We need the front cross member of an 18 kg indoor robot, the piece that carries both drive wheels; five a year, from a small fabricator who welds the frame. Measured from the robot's centre line, each end meets a 4 mm steel motor plate at 115 mm, and the wheel's middle runs 24 mm further out, on an axle 44.5 mm behind the member's own middle. Two rails of 25 mm square tube run back from its rear face, centred at 75 mm to either side, with their top and bottom faces level with its own, and a cradle with a 3.5 kg battery rests on top. At worst each wheel pushes up with 88 N while its motor stalls at 9 N m.

The rails fix the height at 25 mm, so I take 25 mm square steel tube, sawn square to 230 mm. Stress doesn't choose the wall. Bending at the rail's outer face is 88 N x 51.5 mm = 4.5 N m, under 4 MPa. Torsion is 9 + 88 x 0.0445 = 13 N m, about 6 MPa with a 2 mm wall.

The weld chooses it. A 4 mm plate draws so much heat that a thin tube edge would burn away before the plate melts, so the wall is 2 mm.

The two plates close the tube completely. A 3 mm hole in the middle of the underside lets the hot gas out while the last seam is welded, and it faces the floor, where nobody sees it. A square tube also gives the cradle and the rails flat faces to sit against, so the ends need no shaping.

The model, in build123d:

```python
"""Axle bar. x = 0 is its left end, seen from the front, so the robot's centre line is at x = 115; y points up and z to the front."""

import math
from build123d import *

SIDES = (-1, 1)  # the near wall, at -y, and the far one, at +y
TUBE = 25
WALL, AXLE_WALL, INSIDE_R = 1.2, 2, 0.8  # the axle bar is heavier, for the motor plates' welds
HALF = TUBE / 2
AXLE_BAR_L = 230
VENT = 3  # lets the welding gas out of closed tubes
AXLE_BAR = (AXLE_BAR_L, 0, 0, [(AXLE_BAR_L / 2, VENT, 0)], AXLE_WALL)


def tube(length, start, end, holes, wall=WALL):
    """Square tube along x. A mitre moves the cut by tan(mitre) x y; the near wall is at -y."""
    with BuildPart() as part:
        with BuildSketch(Plane.YZ.offset(-TUBE)):
            RectangleRounded(TUBE, TUBE, INSIDE_R + wall)
            RectangleRounded(TUBE - 2 * wall, TUBE - 2 * wall, INSIDE_R, mode=Mode.SUBTRACT)
        extrude(amount=length + 2 * TUBE)
        for x, mitre, keep in ((0, start, Keep.TOP), (length, end, Keep.BOTTOM)):
            split(bisect_by=Plane((x, 0, 0), z_dir=(1, -math.tan(math.radians(mitre)), 0)), keep=keep)
        for x, *walls in holes:
            for s, d in zip(SIDES, walls):
                if d:
                    with Locations(Plane((x, s * HALF, 0), z_dir=(0, s, 0))):
                        Hole(d / 2, HALF)
    return part.part


result = tube(*AXLE_BAR)
```
